We need the top rail for the right-hand end of a take-out robot's welded frame. It joins two 80 mm square posts that stand 840 mm apart, its outer side flush with theirs. A gantry rests on its top face and is welded there, from 375 to 645 mm behind the front post. Count on 1 kN downward from gantry and carriages; keep the sag below 0.2 mm, because linear guides run on that gantry.

A 20 mm high cable tray is welded to the inner side, its underside 38 mm below the rail's top. The edge of a window pane begins 99 mm below the top, so stay above that. Inward you have the posts' 80 mm. Indoor use, painted together with the frame. 60 a year.

The rail is a short beam between two posts, so what counts is depth under the gantry. I take S235 hollow section 40 x 80 x 5, standing upright and sawn square to 840 mm.

With the whole 1 kN at mid-span, the sag is 1000 x 840³ / (48 x 210,000 x 785,000) = 0.07 mm and the stress 210,000 / 19,600 = 11 MPa. Laid flat, the same tube would sag 0.23 mm and miss the limit. Upright it also ends 19 mm above the window pane and gives the tray a full face to weld to.

The posts close both ends when it is welded in, so a 7 mm hole in the underside vents the tube during welding. Everything else attaches by weld, and the rail needs no other holes.

The model, in CadQuery:

```python
"""End rail. It lies along x, its top toward +z. Origin: the middle of the tube, 40 below its top and 420 from either post."""

import cadquery as cq

FRAME_W = 1000
POST = 80
SPAN_Y = FRAME_W - 2 * POST
SLIM_RAIL, SLIM_WALL = 40, 5  # the tube's width and wall


def tube(width, height, wall, length):
    outer = cq.Workplane("XY").box(length, width, height).edges("|X").fillet(1.5 * wall)
    inner = (
        cq.Workplane("XY")
        .box(length, width - 2 * wall, height - 2 * wall)
        .edges("|X")
        .fillet(0.5 * wall)
    )
    return outer.cut(inner)


length = SPAN_Y

vent = cq.Workplane("XY", origin=(0, 0, -POST / 2)).circle(7 / 2).extrude(SLIM_WALL)  # weld vent

result = tube(SLIM_RAIL, POST, SLIM_WALL, length).cut(vent)
```
